- Closes the service window of a robot's forearm, behind which three toothed belts run.
- The window is 50 × 60 with 10 mm corners, in a flat upright wall.
- Four M4 threads surround it, at the corners of a 57 × 67 rectangle on the same centre.
- It must keep out fingers and coarse dust, and bear a hand leaning on it. The space behind is dry, so no grease has to be held.
- A fitter removes it whenever belt tension is checked.
- Numbers: 200 a year.

Nothing here calls for depth or stiffening, so the cover is a flat plate: 2 mm DC01 sheet, laser-cut, tumbled to take off the sharp edges and painted.

Its outline is 66 × 76 with 4 mm corners. That overlaps the window by 8 mm on every side, which stops fingers and coarse dust without a gasket. A finer seal would bring a loose piece to every belt check and isn't asked for.

The four 4.5 mm holes give the M4 screws some play. Their centres lie 4.5 mm from the edges, so a button head of 7.6 mm stays within the outline by 0.7 mm. With only four screws and no hooks or hinge, the fitter can lift the plate straight off.

CAD program (CadQuery, mm):

```python
"""Belt cover. Shuts the window of the belt room."""

import cadquery as cq

CLEARANCE = {3: 3.4, 4: 4.5, 5: 5.5, 6: 6.6, 8: 9, 10: 11, 12: 13.5}
SHEET = 2
BELT_WINDOW = dict(cover=(66, 76), screws=(57, 67), screw=4)

cover = (
    cq.Workplane("XY")
    .rect(*BELT_WINDOW["cover"])
    .extrude(SHEET)
    .edges("|Z")
    .fillet(4)
)
cover = (
    cover.faces(">Z")
    .workplane(origin=(0, 0, SHEET))
    .rarray(*BELT_WINDOW["screws"], 2, 2)
    .hole(CLEARANCE[BELT_WINDOW["screw"]])
)

result = cover
```
